Each of a drone's two legs ends in a joint with the skid that it lands on, out in snow and wet. From the point where the tube axes cross at right angles, the skid is a carbon tube 16 mm across that runs straight through, and the leg is a carbon tube 22 mm across whose end stops 12 mm from the skid's axis. A hard level landing puts 147 N on the skid, upward and at 28° to the leg, in the plane square to the skid; 1,200 joints are made a year.

Two plain tubes have to meet at a right angle without being drilled, so I bond both into one moulding of glass-filled nylon, which stands wet and cold.

The skid's sleeve is 60 mm long and the leg's socket grips 34 mm of tube, both with walls of about 3 mm. At the socket's mouth, 46 mm from the skid, the landing load bends the leg with 147 × sin 28° × 0.046 = 3.2 N m, which the long seat spreads. Two gussets, 2.8 mm thick, brace the corner along the skid.

Three cores form the bores, one from each end of the skid and one from the leg. Each needs draft to pull out, so the skid's bore opens from 16.15 mm in the middle to 16.8 mm at the ends, and adhesive fills the difference. The leg's core goes on past the tube's end towards the skid, which avoids a thick lump there.

The part in OpenSCAD (millimetres):

```openscad
// Skid tee.

$fn = 96;

PIN_DRAFT = 0.6;
GLUE = 0.3; // half of it is a bonded seat's play on the diameter at its narrow end; the draft adds to that
SKID_D = 16;
LEG_D = 22;
LEG_FROM = 12;
TEE_L = 60;
TEE_H = 46;
TEE_WALL = 3;
eps = 0.01;

// The half section, along y, of the drafted core that forms a tube's seat.
// It runs out past the tube's mouth by eps.
module bonded_seat(d, depth) {
    r = (d + GLUE / 2) / 2;
    l = depth + eps;
    polygon([[0, 0], [r, 0], [r + l * tan(PIN_DRAFT), l], [0, l]]);
}

// Two for the skid, one for the leg.
module tee_cores() {
    rotate([0, 90, 0])
        rotate_extrude() {
            bonded_seat(SKID_D, TEE_L / 2);
            mirror([0, 1]) bonded_seat(SKID_D, TEE_L / 2);
        }
    rotate_extrude() {
        polygon([[0, 3], [13 / 2, 3], [LEG_D / 2 - 1, LEG_FROM], [0, LEG_FROM]]);
        translate([0, LEG_FROM]) bonded_seat(LEG_D, TEE_H - LEG_FROM);
    }
}

module skid_tee() {
    sleeve = SKID_D + 2 * TEE_WALL;
    socket = LEG_D + 2 * TEE_WALL;
    top = TEE_L / 2 - 24 / tan(52);

    difference() {
        union() {
            rotate_extrude()
                polygon([[0, 0], [sleeve / 2 - 1, 0], [socket / 2, LEG_FROM], [socket / 2, TEE_H], [0, TEE_H]]);
            rotate([0, 90, 0])
                cylinder(d = sleeve, h = TEE_L, center = true);

            // gussets
            rotate([90, 0, 0])
                linear_extrude(2 * 1.4, center = true)
                    polygon([[-TEE_L / 2, 0], [TEE_L / 2, 0], [top, 24], [-top, 24]]);
        }
        tee_cores();
    }
}

skid_tee();
```
